A soft PVC bellows on a glove's finger is fed through its open neck, 9.5 mm in bore and 11.5 mm outside, by a silicone tube of 4 mm bore; this piece joins the two for good, airtight from +100 to −60 kPa, with a passage of at least 2 mm. From the middle of the cuff that holds them, the neck ends 2.1 mm out, the cuff has a round room of 14.1 mm from 2.1 to 4.7 mm, and the tube starts at 4.9 mm, in the slot of the cuff's end wall. The bellows pushes with 12.3 N and pulls with 7.4 N, and 150,000 are wanted a year.

Rigid PVC can be solvent-welded to the soft PVC neck, which gives an airtight joint without a clamp. The part is injection-moulded, with one stepped pin for the hollow and the passage.

The spigot is 9.46 mm in diameter and 5.5 mm long, with a tapered nose so that it doesn't scrape the solvent off as it goes in. Its wall is about 1.3 mm, close to the barb's 1.1 mm, so that both cool alike.

A 14 mm flange, 2.3 mm thick, lies in the cuff's room. It carries push and pull to the cuff, and the weld mainly has to seal.

Outside, a barb of 5 mm crest stretches the 4 mm tube by a quarter. It reaches 11.5 mm from the datum, which leaves 6.6 mm inside the tube. The passage narrows to 2.2 mm at the tip.

The model, in CadQuery:

```python
"""Nipple. Solvent-welded into the bellows' neck. Its flange lies in the cuff, and takes push and pull; its barb takes the tube"""

import cadquery as cq

LAND = 11.5
LAND_SKIN = 1
NECK_BORE = LAND - 2 * LAND_SKIN  # sized by the blow pin
COLLAR = 14
SLACK = 0.1
END_LAND = 2.1
END_ROOM = 4.7
BARB_ROOT, BARB_CREST, BARB_TIP, BARB_CONE, PASSAGE = 4.4, 5, 4.2, 3, 2.2
NIPPLE_TIP, SPIGOT_L, SPIGOT_WALL = 11.5, 5.5, 1.3  # the nipple's barb behind the cuff's middle, and its spigot in the bellows' neck
FORWARD = cq.Plane.XY()


def barb(root, tip):
    """The outside of a hose barb as (radius, length), from its root to its tip."""
    return [(BARB_ROOT / 2, root), (BARB_ROOT / 2, tip - BARB_CONE - 0.3), (BARB_CREST / 2, tip - BARB_CONE), (BARB_TIP / 2, tip)]


def spindle(profile, plane):
    """Turns (radius, length) points about the plane's y direction."""
    return (
        cq.Workplane(plane)
        .polyline([(0, profile[0][1]), *profile, (0, profile[-1][1])])
        .close()
        .revolve(360, (0, 0, 0), (0, 1, 0))
    )


def nipple_room():
    hollow = NECK_BORE / 2 - SPIGOT_WALL
    return spindle([(hollow, END_LAND - SPIGOT_L - 1), (hollow - 0.1, END_LAND + 0.6), (PASSAGE / 2 + 0.08, END_LAND + 0.6), (PASSAGE / 2, NIPPLE_TIP)], FORWARD)


spigot, face = NECK_BORE / 2 - 0.02, END_LAND - SPIGOT_L
nipple = spindle([(spigot - 0.4, face), (spigot, face + 0.6), (spigot, END_LAND), (LAND / 2, END_LAND + 0.02), (COLLAR / 2, END_LAND + SLACK),
                  (COLLAR / 2, END_ROOM - 2 * SLACK), *barb(END_ROOM - SLACK, NIPPLE_TIP)], FORWARD)

result = nipple.cut(nipple_room())
```
